On each side of a 1000 kg carrier, a rocking lever joins a drive wheel to a rear caster; 400 are made a year. From the axle, 80 mm above the floor, the pivot lies 220 mm back at the same height and takes a 45 mm boss. The caster's swivel is 355 mm back, under a mounting whose top is 110 mm high. The wheel hub has a 70 mm spigot, 8 mm long, and M8 threads at (±52, ±20) and (±20, 52) mm from the axle. From the other side comes a motor with a 70 mm pilot, 3 mm long, and four M6 screws on a 90 mm circle. A 40 mm cushion with an M8 stud, 12 mm long, stands over the axle, its base 147 mm high.

The lever swings 2.6° each way under a rail at 200 mm, with a 40 mm tall buffer 70 mm back and a 20 mm tall one 302 mm back. The pivot carries up to 9.1 kN. The wheel carries up to 3.9 kN, 59 mm outside the lever's middle.

The wheel's offset decides the thickness: 3.9 kN × 59 mm is 230 N·m of twist. A 20 mm plate, 72 mm deep between wheel and pivot, takes it at about 29 MPa. It also has room for the hub's spigot and the motor's pilot in one 70 mm bore.

Bending peaks at the pivot, at about 840 N·m. With the boss's hole taken out of the 72 mm depth, that gives 65 MPa.

I use S235, plasma cut, then drill the screw holes in a jig and bore the two large holes on the mill. Two humps on the upper edge, 152 and 175 mm high, meet the buffers at the ends of the swing. The flat at 147 mm has an M8 thread for the cushion, 15 mm deep in the plate's edge. The lower edge stays 33 mm off the floor at the wheel, and the tail steps up to sit on the caster's mounting.

CAD program (CadQuery, mm):

```python
"""Rocker arm, laid flat: x runs back from the axle, y up from the floor, z through the plate."""

from math import cos, radians, tan
import cadquery as cq

SIDES = (-1, 1)
CORNERS = [(a, b) for a in SIDES for b in SIDES]
PITCH = {3: 0.5, 4: 0.7, 5: 0.8, 6: 1, 8: 1.25, 10: 1.5}
CLEAR = {3: 3.4, 4: 4.5, 5: 5.5, 6: 6.6, 8: 9, 10: 11}
SKIRT_Z = 35
DEBURR = 0.3
PLATE_T, RAIL_T, RAIL_Z = 8, 10, 200
WHEEL_D = 160
AXLE_Z = WHEEL_D / 2
HUB_SCREWS = [(s * u, v) for s in SIDES for u, v in ((52, -20), (52, 20), (20, 52))]
DRIVE_MOTOR = dict(pilot=70, circle=90, screw=6)
ARM_T = 20
PIVOT_Y = 220
PIVOT_Z = AXLE_Z
ROCK = 2.6
BOSS_D = 45
LUG_W = 70
STAY_Y = PIVOT_Y + (LUG_W + PLATE_T) / 2
BUFFER_D, BUFFER_H, BUFFER_Y = 30, 40, 70
TAIL_STOP_D, TAIL_STOP_H, TAIL_STOP_Y = 40, 20, 302
ARM_TOP = round(RAIL_Z - BUFFER_H - (PIVOT_Y - BUFFER_Y + BUFFER_D / 2) * tan(radians(ROCK)) - 0.2, 1)
TAIL_TOP = round(RAIL_Z - TAIL_STOP_H - (TAIL_STOP_Y - PIVOT_Y + TAIL_STOP_D / 2) * tan(radians(ROCK)) - 0.2, 1)
ARM_WAIST = 72  # depth of the arm at its pivot
CUSHION_Z = 147
CUSHION_THREAD = 15
CASTER_Y = 355
CASTER_H = 100
CASTER_PAD_TOP = CASTER_H + RAIL_T


def around(centres, pattern):
    return [(x + u, y + v) for x, y in centres for u, v in pattern]


def motor_screws(motor):
    r = motor["circle"] / 2 * cos(radians(45))
    return [(a * r, b * r) for a, b in CORNERS]


def blind_thread(plane, d, depth):
    """A tapped hole with four pitches of its core hole under it, as a tool to cut with."""
    core = round(d - PITCH[d] + 0.01, 1)
    return plane.circle(d / 2).extrude(depth).union(plane.circle(core / 2).extrude(depth + 4 * PITCH[d]))


ARM_TAPS = [(DRIVE_MOTOR["screw"], around([(0, AXLE_Z)], motor_screws(DRIVE_MOTOR)))]
CLAMP_HOLE = (TAIL_STOP_Y, 145)  # holds an arm down on the mill
ARM_HOLES = [(CLEAR[8], around([(0, AXLE_Z)], HUB_SCREWS) + [CLAMP_HOLE])]
BOSS_HOLE = BOSS_D + 0.2

# The arm's outline, with the caster toward +x
end, stop, belly = CASTER_Y + 40, TAIL_STOP_D / 2 + 6, PIVOT_Z - ARM_WAIST / 2
tail = [(PIVOT_Y + 32, belly), (CASTER_Y - 55, CASTER_PAD_TOP), (end, CASTER_PAD_TOP), (end, CASTER_PAD_TOP + 12), (CASTER_Y - 10, 140), (TAIL_STOP_Y + stop + 4, TAIL_TOP),
        (TAIL_STOP_Y - stop, TAIL_TOP), (STAY_Y + 9, 144), (PIVOT_Y + 5, belly + ARM_WAIST)]
hump = BUFFER_D / 2 + 10
nose = [(PIVOT_Y - 60, PIVOT_Z + ARM_WAIST / 2), (BUFFER_Y + hump, ARM_TOP), (BUFFER_Y - hump, ARM_TOP), (30, CUSHION_Z), (-40, CUSHION_Z),
        (-68, 119), (-68, 50), (-48, SKIRT_Z - 2), (48, SKIRT_Z - 2), (70, belly)]

arm = (
    cq.Workplane("XY")
    .polyline(tail + nose)
    .close()
    .extrude(ARM_T)
    .edges("|Z")
    .edges("not >X")
    .fillet(10)
    .faces("|Z")
    .edges()
    .chamfer(DEBURR)
)

for d, places in [(DRIVE_MOTOR["pilot"], [(0, AXLE_Z)]), (BOSS_HOLE, [(PIVOT_Y, PIVOT_Z)]), *ARM_TAPS, *ARM_HOLES]:
    arm = arm.faces(">Z").workplane(origin=(0, 0, 0)).pushPoints(places).hole(d)

cushion_face = cq.Workplane("XZ", origin=(0, CUSHION_Z, ARM_T / 2))
arm = arm.cut(blind_thread(cushion_face, 8, CUSHION_THREAD))

result = arm
```
